This body holds the drive that bends a prosthetic thumb, and carries the thumb itself. Datum: bend hinge on Z, X to the thumb's tip, Y toward the motor.

- Hinge pin 3 × 16 mm, fixed here. On it turns a fork 13 mm wide, lug radius 3.8 mm, with a worm wheel 4 mm wide, 6 mm in pitch radius and 7.1 mm in outer radius. Travel 55°.
- Worm on Y = 9.25: 7 mm over the thread, 9 mm long, centred on X = 0. Its bronze guides measure 4.52 mm outside and 3.4 mm long (hand end, its last 0.7 mm turned down to 4.2 mm), 9.27 and 3 mm (motor end); a thrust bearing, 8 × 3.5 mm, lies on the motor side.
- Gearmotor: 12 mm body from X = 14 to 52, nose M10 × 0.75, 3 mm long.
- Two thumb shells, 7 mm apart, locate on 2 mm dowels at (22, 0.8) and (32.2, 1.2); an M2 screw crosses at (27.1, 0.8).
- Room near the hinge: Z ±9, Y −5.5 to 17.
- Knock: 40 N, 70 mm from the hinge.
- 600 a year, in sweat.

The knock puts 40 N × 70 mm / 6 mm = 467 N along the worm, so guides, bearing and hinge pin must share one stiff body. I mill it from 7075-T6. Left bare, it would pit in sweat, the more so beside bronze and steel, so I have it anodised, 10 µm thick, and sealed. Half of the coat grows outward, which takes only 0.01 mm from the width of the fork's pocket. The bores and the thread for the motor's nose are masked to keep their fits. There the metal stays bare against bronze and steel, so guides, hinge pin and dowels go in with grease, and the motor's nose with thread locker, to keep sweat out. All bores on the worm's axis shrink away from the motor: 10, 9.25, 8.1, 7.4, 4.5, then 4.4 mm. They are cut from one end in one set-up, and the drive is loaded the same way.

The fork works in a pocket 13.2 mm wide between cheeks of 1.6 mm. The pin's bore is 0.02 mm under size for a press fit. A slot in the pocket's roof lets the wheel reach the worm.

Under the motor the body runs on as a bone, 7 mm wide and 4.3 mm high, which spares a joint between drive and thumb. At its root the knock gives 40 N × 56 mm / 21.6 mm³ = 104 MPa, well under the alloy's yield. Fillets of 3.1 mm lead into its sides. The corner under the motor's face, where this stress peaks, would be a notch if left sharp, so a cutter with a 0.3 mm corner radius rounds it: the motor lies 0.35 mm above the bone, and even twice the stress, 208 MPa, is safe. The bone carries the dowel bores and the screw hole, and thins by 1.2 mm over its last 9 mm.

The model, in build123d:

```python
"""Bend housing. Its origin is the brief's, but X runs toward the hand and Z is reversed: the brief's X = 14 is -14 here."""

import math
from build123d import *

CUT, KEEP = Mode.SUBTRACT, Mode.INTERSECT
MODULE = 0.5
TEETH = 24
SHIFT = 0.5
WORM_D = 6
WHEEL_R = MODULE * TEETH / 2
CENTRES = WHEEL_R + SHIFT * MODULE + WORM_D / 2
WORM_HALF = 4.5
WORM_FRONT = 7.3
END_PLAY = 0.1
FRONT_SEAT = 4.5
REAR_SEAT = 9.25
CHAMBER = 7.4
THRUST = (3, 8, 3.5)
THRUST_BACK = -WORM_HALF - THRUST[2]
MOTOR_FACE = -14
NOSE_D = 10
NOSE_L = 3
RUN, PRESS, LEAD_IN = 0.04, 0.02, 0.3     # running play, interference, and overrun of two bores
PIN = 3
ANCHOR_PIN = 2.5
SMALL_PIN = 2
CHEEK_IN = 6.6
CHEEK = 8.2
CHEEK_R = 4.6
ROOF, DECK, DECK_FRONT, POCKET_BACK, CHEEK_BACK = 4.4, 6.5, 9.8, -7.3, -9.3
BARREL_R, CAP_R, CAP_FRONT, CAP_ROUND = 6.2, 5.2, 9, 3
FRONT_FLOOR = CAP_FRONT - 1
WHEEL_SLOT = (12, 6.4, 6.4)               # length, width, and height of its roof
FOOT_TOP, FOOT_SCREW = 2.9, 2.5
FOOT = {"knuckle": (-22, -5.5), "swing": (-22, -0.5), "bend": (-35, -1.4)}      # rear end and sole
FOOT_HOLES = {"knuckle": ((-10.4, 0), (-19, 0)), "swing": ((-18.5, 3.6), (-18.5, -3.6))}
FOOT_DOWEL = {"knuckle": -14.7, "swing": -11}
DOWEL_DEPTH = 3.2
BONE_HALF, BONE_TAPER, BONE_FILLET = 3.5, (9, 1.2), 3.1      # the bend housing's foot runs on into the thumb as its bone
BONE_DOWELS = ((22, 0.8), (32.2, 1.2))
BONE_SCREW = (27.1, 0.8)
BONE_ROOT = 0.3                           # round in the corner under the motor's face; the motor lies 0.35 above the bone
HOME_R = 5.4
HOME_ANGLE = 205
ANCHOR_R = 5.8
ANCHOR_ANGLE = 245


def polar(radius, angle):
    return radius * math.cos(math.radians(angle)), radius * math.sin(math.radians(angle))


ANCHOR = polar(ANCHOR_R, ANCHOR_ANGLE)
HOME_PIN = polar(HOME_R, HOME_ANGLE)


def rod(at, way, d, length, end_d=None):
    """A cylinder, or a cone if the far end differs."""
    plane = Plane(origin=at, z_dir=way)
    return Solid.make_cylinder(d / 2, length, plane) if end_d is None else Solid.make_cone(d / 2, end_d / 2, length, plane)


def drill(at, way, d, depth):
    add(rod(at, way, d, depth), mode=CUT)


def cross_hole(at, d):
    drill((*at, -20), (0, 0, 1), d, 40)


def tapped(at, way, d, core, thread, depth):
    """A blind thread, with the core hole running on under it."""
    drill(at, way, d, thread)
    drill(at, way, core, depth)


kind = "bend"

rear, sole = FOOT[kind]
with BuildPart() as part:
    with BuildSketch() as profile:
        chin = [(POCKET_BACK, sole), (ANCHOR[0] - 2, -7.8), (ANCHOR[0] + 1.4, -7.8), polar(CHEEK_R, -43)] if kind == "knuckle" else [(POCKET_BACK, sole), polar(CHEEK_R, 250)]
        heel = [(rear, sole + BONE_TAPER[1]), (rear + BONE_TAPER[0], sole)] if kind == "bend" else [(rear, sole)]
        Polygon((rear, FOOT_TOP), *heel, *chin, (CHEEK_R, 0), (CHEEK_R, ROOF), (DECK_FRONT, ROOF), (DECK_FRONT, DECK), (MOTOR_FACE, DECK), (MOTOR_FACE, FOOT_TOP), align=None)
        Circle(CHEEK_R)
        fillet(profile.vertices().sort_by_distance((MOTOR_FACE, FOOT_TOP, 0))[0], BONE_ROOT)
    extrude(amount=CHEEK, both=True)
    with BuildSketch(Plane.XZ):
        centre = DECK_FRONT - CHEEK
        Polygon((rear, -BARREL_R), (CHEEK_BACK, -BARREL_R), (CHEEK_BACK, -CHEEK), (centre, -CHEEK), (centre, CHEEK), (CHEEK_BACK, CHEEK), (CHEEK_BACK, BARREL_R), (rear, BARREL_R), align=None)
        with Locations((centre, 0)):
            Circle(CHEEK)
        if kind == "bend":
            with Locations(*((MOTOR_FACE - 15, way * (BONE_HALF + 5)) for way in (1, -1))):
                RectangleRounded(30, 10, BONE_FILLET, mode=CUT)
    extrude(amount=10, both=True, mode=KEEP)
    with BuildSketch(Plane.XZ.offset(-CENTRES), mode=Mode.PRIVATE) as barrel:
        Polygon((MOTOR_FACE, 0), (CAP_FRONT, 0), (CAP_FRONT, CAP_R), (POCKET_BACK + 0.5, CAP_R), (POCKET_BACK - 2, BARREL_R), (MOTOR_FACE, BARREL_R), align=None)
        fillet(barrel.vertices().sort_by_distance((CAP_FRONT, CAP_R, 0))[0], CAP_ROUND)
        fillet(barrel.vertices().sort_by_distance((POCKET_BACK + 0.5, CAP_R, 0))[0], CAP_ROUND)
    half = barrel.sketch.face()
    revolve(half, Axis((0, CENTRES, 0), (-1, 0, 0)), 180)
    extrude([half, half.mirror(Plane.XY)], CENTRES - DECK, dir=(0, -1, 0))
    with BuildSketch(Plane.XZ.offset(-ROOF)):
        with Locations((POCKET_BACK + 15, 0)):
            RectangleRounded(30, 2 * CHEEK_IN, 1.6)
    extrude(amount=15, mode=CUT)
    with BuildSketch(Plane.XZ.offset(-WHEEL_SLOT[2])):
        RectangleRounded(*WHEEL_SLOT[:2], 1.6)
    extrude(amount=5, mode=CUT)
    # These bores, and those for hinge pin and dowels, are masked when the body is anodised
    for d, end in ((NOSE_D, MOTOR_FACE + NOSE_L + 1.2), (REAR_SEAT, THRUST_BACK), (THRUST[1] + 0.1, LEAD_IN - WORM_HALF), (CHAMBER, WORM_HALF + LEAD_IN),
                   (FRONT_SEAT, WORM_FRONT + END_PLAY), (FRONT_SEAT - 0.1, FRONT_FLOOR)):
        drill((MOTOR_FACE, CENTRES, 0), (1, 0, 0), d, end - MOTOR_FACE)
    cross_hole((0, 0), PIN - PRESS)
    if kind == "knuckle":
        cross_hole(ANCHOR, ANCHOR_PIN - PRESS)
        cross_hole(HOME_PIN, SMALL_PIN - PRESS)
    if kind == "bend":
        for x, y in BONE_DOWELS:
            cross_hole((-x, y), SMALL_PIN - PRESS)
        cross_hole((-BONE_SCREW[0], BONE_SCREW[1]), 2.2)
    else:
        drill((FOOT_DOWEL[kind], sole, 0), (0, 1, 0), SMALL_PIN + RUN, DOWEL_DEPTH)
        for x, z in FOOT_HOLES[kind]:
            tapped((x, sole, z), (0, 1, 0), FOOT_SCREW, 2.05, *((6.4, 7.4) if x > MOTOR_FACE else (FOOT_TOP - sole,) * 2))

result = part.part
```
